Behind the pull-off trim of a UPS battery cabinet, this part keeps fingers from two battery trays and holds them in. We need 4,000 a year, for indoor use at 0 to 40 °C.

Datum: centre of the case's front opening; x across, y rearward, z along its height; mm.

- Opening: x = -41.5 to 41.3, z = ±212.6.
- A rail has M4 threads at x = -34.2, z = ±52.6 and ±160.6. Tray ears, 1 thick, lie on its face at y = 2.2 and must be clamped there. In transit each ear pulls forward with 265 N.
- The rail fills x below -29.7. Folded handles start at y = 2, within x = -6 to 38 and z = ±161. Along the other edges, trays start at y = 10.
- A divider's tongue, 30 x 1.2, comes through at x = 5.8, z = 0. In a rack it pulls towards +x with up to 110 N.
- Trim: 8 mm pegs at x = 0, z = ±182; four hooks, 10 wide, catch at x = ±24.85, z = ±182, y = 1.2. The trim is ABS.
- Air must pass; IP20; removal takes a tool.

This plate is guard, clamp and trim mount in one, so the holes matter most. It is cut and folded from 1.2 mm galvanised steel, powder coated in front and bare behind, where it earths through the tray ears.

Four M4 screws along one edge press it onto the ears. That edge stays flat, as the rail is right behind it. The other three have 8 mm lips for stiffness, which end 2 mm short of the trays. There is 0.5 mm of play all round.

The tongue's slot is 30.4 mm long, so the divider hangs after 0.2 mm. Its edge bears with 110 / (1.2 x 1.2) = 76 MPa, which mild steel takes. The vents stop 16.8 mm from this slot on both sides.

The trim's lower peg has a round 8.3 mm hole. The upper hole is 10 mm long, because ABS outgrows steel by about 364 x 0.00007 x 20 = 0.5 mm over 20 K. The hook slots, 12 mm long, allow for it too.

Thirty vents, 4 mm wide, keep out a 12 mm test finger.

CAD program (build123d, mm):

```python
"""Front plate."""

from math import radians, tan
from build123d import *

SIDES = (-1, 1)
X, Y, Z = Vector(1, 0, 0), Vector(0, 1, 0), Vector(0, 0, 1)
WIDTH = 85
HEIGHT = 430
THICK = 1.2
THIN = 1.0
FLOOR_X, ROOF_X = WIDTH / 2 - THICK, THIN - WIDTH / 2  # inner faces of pan and cover
COVER_PLAY = 0.2  # on each wall of the pan
WALL_Z = HEIGHT / 2 - THIN - COVER_PLAY - THICK  # inner face of the pan's walls
LIP = 8
CLEAR = {3: 3.4, 4: 4.5, 5: 5.5, 6: 6.6}  # ISO 273
BAY_Z = [s * (WALL_Z + THICK / 2) / 2 for s in SIDES]
RAIL_X = -34.2
TONGUE_SLOT = (30.4, 2.4)
VENT, VENT_PITCH = (44, 4), 10
FRONT_VENTS = [(-160, 15), (20, 15)]
HOOK_X = 24.6
HOOK_Z = 182
HOOK_W = 10
PEG_HOLE = (8.3, 10)
HOOK_SLOT = (5, HOOK_W + 2)  # leaves the bezel room to grow when warm
HOOK_SLOTS = [(a * (HOOK_X + 0.25 - HOOK_SLOT[0] / 2), b * HOOK_Z) for a in SIDES for b in SIDES]
BLOCK_W = 65
PLAY = 0.5
BED_X = BLOCK_W / 2 + PLAY
BEAD_H = 1.5
EAR_Z = 54
TRAY_X = FLOOR_X - BEAD_H - THIN - BED_X
FRONT_SCREW_Z = [z + s * EAR_Z for z in BAY_Z for s in SIDES]


def across(size, middle=0):
    return middle - size / 2, middle + size / 2


def slab(xs, ys, zs, mode=Mode.ADD):
    """A box between limits, in the open builder."""
    with Locations(tuple(sum(span) / 2 for span in (xs, ys, zs))):
        Box(*(abs(b - a) for a, b in (xs, ys, zs)), mode=mode)


def rod(at, way, d, length, mode=Mode.ADD):
    """A cylinder from a point, in the open builder."""
    with Locations(Plane(at, z_dir=way)):
        Cylinder(d / 2, length, align=(Align.CENTER, Align.CENTER, Align.MIN), mode=mode)


def holes(points, way, d, depth):
    for at in points:
        rod(at, way, d, depth, Mode.SUBTRACT)


def flange(heel, back, up, width, height, t, angle=90):
    """A bend of inner radius t, and its flange. heel: the middle of the outer corner; back: toward the parent face."""
    start = setback(t, angle)
    out, inward = (way.rotate(Axis.Z, -angle) for way in (-X, t * Y))
    with BuildSketch(Plane(heel, x_dir=back, z_dir=back.cross(up))) as section:
        with BuildLine():
            Polyline(start * out, height * out, height * out + inward, start * out + inward)
            RadiusArc(start * out + inward, (start, t), -t)
            Line((start, t), (start, 0))
            RadiusArc((start, 0), start * out, 2 * t)
        make_face()
    extrude(section.sketch, width / 2, both=True)


def setback(t, angle):
    """From a bend's heel to where the flat begins."""
    return 2 * t * tan(radians(angle / 2))


def vents(banks):
    with BuildSketch(Plane.XZ) as slots:
        with Locations(*((0, z + i * VENT_PITCH) for z, count in banks for i in range(count))):
            SlotOverall(*VENT)
    extrude(slots.sketch, THICK, dir=Y, mode=Mode.SUBTRACT)


bend, edge, end = 2 * THICK, FLOOR_X - PLAY, WALL_Z - PLAY
with BuildPart() as plate:
    slab((ROOF_X + PLAY, edge - bend), (0, THICK), across(2 * (end - bend)))
    flange((edge, 0, 0), -X, Y, 2 * (end - 2 * bend), LIP, THICK)
    for s in SIDES:
        flange((TRAY_X, 0, s * end), -s * Z, Y, 56, LIP, THICK)
    for x, z in HOOK_SLOTS:
        slab(across(HOOK_SLOT[0], x), (0, THICK), across(HOOK_SLOT[1], z), Mode.SUBTRACT)
    with BuildSketch(Plane.XZ):
        with Locations((0, HOOK_Z)):
            SlotOverall(PEG_HOLE[1], PEG_HOLE[0], rotation=90)
        with Locations((0, -HOOK_Z)):
            Circle(PEG_HOLE[0] / 2)
        with Locations((TRAY_X, 0)):
            Rectangle(*TONGUE_SLOT)
    extrude(amount=-THICK, mode=Mode.SUBTRACT)
    holes([(RAIL_X, 0, z) for z in FRONT_SCREW_Z], Y, CLEAR[4], THICK)
    vents(FRONT_VENTS)

result = plate.part
```
